Rotor for a 68 g quadcopter, turning anticlockwise seen from above. Two go on each aircraft, 100,000 a year.

It sits directly on a motor shaft, 1.0 mm in diameter, which stands 5.2 mm out of the motor's front face (z = 0). Lugs round the shaft reach z = 1.0 from a radius of 2.9 mm outward. Guard spokes leave a free radius of 38 mm at blade height.

Each rotor must lift 18 g in hover with no more than 0.9 mN m, and about 25 g at full throttle on 3.7 V. The motor has 0.7 ohm and gives 0.77 mN m/A; the torque peaks at 1.4 mN m. Users press the rotor on with their fingers, so keep that near 30 N. It will hit things. They must also be able to tell it from its clockwise partner, which carries two marks on each blade.

Hover power falls as the disc grows, so I go to 58 mm across, which leaves 9 mm to the spokes. The blades twist from 24 degrees at the root to 9 at the tip, a pitch of about 28 mm over the outer half, and are widest, 7.9 mm, at mid-radius. I estimate 18 g at 19,600 rpm and 0.86 mN m, to be confirmed on a test stand.

PP bends in a knock where a stiffer plastic would chip. It is injection moulded on a twisted parting, with the sprue on the hub so that both blades fill alike. The edges are 0.3 mm, as thin as the melt fills.

Only 1.7 mm of the bore grips, at 0.97 mm; the rest is a 1.04 mm guide that starts the shaft straight. With about 30 N to push on, friction holds 30 N x 0.5 mm = 15 N mm, ten times the peak torque. The bore's tolerance is +0.01 / -0.05 mm, so the widest still grips.

One moulded pip on each blade marks the hand.

CAD program (FreeCAD, mm):

```python
"""Propeller CCW. Here z = 0 is the plane of the blades, at the tip of the shaft: 5.2 mm above the motor's front face."""

import math
import FreeCAD as App
import Part
from FreeCAD import Vector

SMALL_LEAD_IN = 0.3
PROP_R = 29
HUB_D, HUB_FOOT_D, HUB_TOP_D = 3.8, 3.2, 2.5
HUB_DOWN, HUB_UP, HUB_BAND = 4.2, 2.2, 1.4
PROP_BORE, PROP_GRIP_L = 0.97, 1.7
PROP_GUIDE = 1.04  # the rest of the bore only guides the shaft
BLADE_EDGE = 0.3  # the land at both edges, as thin as the melt fills
AEROFOIL = [(0, 0), (0.07, 0.7), (0.3, 1), (0.6, 0.97), (0.85, 0.7), (1, 0)]  # share of the width from the leading edge, share of the swell there
CAMBER = 0.04  # of the width
BLADE = [  # radius, width seen from above, blade angle, thickness
    (0.8, 2.8, 24, 1.3),
    (4, 4.9, 24, 1.15),
    (8, 6.8, 22, 1),
    (15, 7.9, 16, 0.85),
    (22, 7.3, 11.5, 0.8),
    (26.5, 6, 9.5, 0.8),
    (PROP_R, 4.6, 9, 0.8),
]
PIP_D, PIP_R, PIP_PITCH = 1, 4, 1.5  # one pip on each anticlockwise blade, two on each clockwise one


def blade_line(row, side):
    """From trailing to leading edge of a blade section that turns anticlockwise: its upper face (side 1), mean line (0) or lower face (-1)."""
    radius, width, angle, thickness = row
    slope = math.tan(math.radians(angle))
    return [Vector(radius, width * (0.5 - back), width * ((0.5 - back) * slope + 4 * CAMBER * back * (1 - back)) + side * (BLADE_EDGE + swell * (thickness - BLADE_EDGE)) / 2)
            for back, swell in AEROFOIL[::-1]]


def spline(points):
    curve = Part.BSplineCurve()
    curve.interpolate(points)
    return curve.toShape()


pips = 1

sections = []
for row in BLADE:
    upper, lower = blade_line(row, 1), blade_line(row, -1)
    sections.append(Part.Wire([
        spline(upper),
        Part.LineSegment(upper[-1], lower[-1]).toShape(),
        spline(lower[::-1]),
        Part.LineSegment(lower[0], upper[0]).toShape(),
    ]))
blade = Part.makeLoft(sections, True, False, False, 8)  # solid, smooth, open, highest degree
blade = blade.multiFuse([Part.makeSphere(PIP_D / 2, Vector(PIP_R + k * PIP_PITCH, 0, PIP_D / 2)) for k in range(pips)])
other_blade = blade.rotated(Vector(0, 0, 0), Vector(0, 0, 1), 180)

# Half section of the hub, with its top edge rounded
round_r = 1
turn = math.atan2(HUB_UP - HUB_BAND, (HUB_D - HUB_TOP_D) / 2)
centre = Vector(HUB_TOP_D / 2 - round_r * math.tan(turn / 2), 0, HUB_UP - round_r)
round_top, round_mid, round_end = [centre + Vector(round_r * math.sin(a), 0, round_r * math.cos(a)) for a in (0, turn / 2, turn)]
outline = Part.makePolygon([
    round_top,
    Vector(0, 0, HUB_UP),
    Vector(0, 0, -HUB_DOWN),
    Vector(HUB_FOOT_D / 2, 0, -HUB_DOWN),
    Vector(HUB_D / 2, 0, -HUB_BAND),
    Vector(HUB_D / 2, 0, HUB_BAND),
    round_end,
])
rounding = Part.Arc(round_end, round_mid, round_top).toShape()
hub = Part.Face(Part.Wire(outline.Edges + [rounding])).revolve(Vector(0, 0, 0), Vector(0, 0, 1), 360)

rotor = hub.multiFuse([blade, other_blade])

# Bore from below: lead-in, guide and grip
foot = Vector(0, 0, -HUB_DOWN)
lead_in = Part.makeCone(PROP_GUIDE / 2 + SMALL_LEAD_IN, PROP_GUIDE / 2, SMALL_LEAD_IN / math.tan(math.radians(60 / 2)), foot)
guide = Part.makeCylinder(PROP_GUIDE / 2, HUB_DOWN - PROP_GRIP_L, foot)
grip = Part.makeCylinder(PROP_BORE / 2, HUB_DOWN, foot)

result = rotor.cut(lead_in).cut(guide).cut(grip)
Part.show(result)
```
